Behind an opening in a machine's front sits a controller. Its sheet-metal face, full of holes, needs a dark cover that frames the display, keys and power switch.

Origin: the middle of the controller's face, which is 236 × 80. The sides of the controller's lid stand 4 beyond it, left and right, and leave a slit there.
- The opening in front is 229 × 71 with 6.5 corners. Its wall stands 2.3 in front of the face. No edge of the cover may show.
- Display lens: 196.5 × 22.5, 2 thick, corners 2.75, at (−13.5, 22.5).
- Keys, 17.9 high and 2.5 thick, corners 2.7, at y = −6: one 17.4 wide at x = −15.5, and two 38.4 wide at x = 19.5 and 64.5. They must move freely.
- Power switch bezel: 15 × 21 at (99.5, 10.5).
- No visible screws. Touched with gloves, wiped with water.
- 120 covers a year.

Black acrylic, 2 mm thick, fits the 2.3 mm behind the wall and lies flush with the lens. The keys stand 0.5 mm proud, so a gloved finger finds them. Laser cutting makes the outline and all five windows in one pass.

The cover is 244 × 80: as high as the controller's face and 4 mm wider at each side, so it also covers the slits beside the lid. It reaches 7.5 mm behind the opening's edge at the sides and 4.5 mm above and below, which hides its rim. Adhesive tape on the back replaces screws. It must be thin transfer tape, 0.05 mm: sheet sold as 2 mm can measure 2.2 mm, which with the tape makes 2.25 mm of the 2.3 mm. Thicker sheet is not used.

Each window follows its neighbour with a small gap: 0.25 mm round the lens, 0.3 mm round the keys and the switch. Corners of 3 mm match the lens and keys; the switch's window has corners of 0.3 mm. The narrowest bridges, between the two wide keys and above the lens, are 6 mm.

The part in build123d (millimetres):

```python
"""Fascia."""

from build123d import *

FASCIA_T = 2
CASE_W = 244
CASE_H = 80
DISPLAY_AT, DISPLAY_SIZE = (-13.5, 22.5), (197, 23)
KEY_Y = -6
KEY_H = 18.5
MODE_X = -15.5
MODE_W = 18
TWIN_X = (19.5, 64.5)
TWIN_W = 39
ROCKER_AT, ROCKER_SEAT, KEY_R = (99.5, 10.5), (15.6, 21.6), 3


def rounded(width, height, radius, centre=(0, 0), z=0):
    with BuildSketch(Plane.XY.offset(z)) as sketch:
        with Locations(centre):
            RectangleRounded(width, height, radius)
    return sketch.sketch


KEY_FIELDS = [(MODE_X, MODE_W)] + [(x, TWIN_W) for x in TWIN_X]

with BuildPart() as piece:
    extrude(rounded(CASE_W, CASE_H, 2), FASCIA_T)
    extrude(rounded(*DISPLAY_SIZE, KEY_R, DISPLAY_AT), FASCIA_T, mode=Mode.SUBTRACT)
    extrude(rounded(*ROCKER_SEAT, 0.3, ROCKER_AT), FASCIA_T, mode=Mode.SUBTRACT)
    for x, width in KEY_FIELDS:
        extrude(rounded(width, KEY_H, KEY_R, (x, KEY_Y)), FASCIA_T, mode=Mode.SUBTRACT)

result = piece.part
```
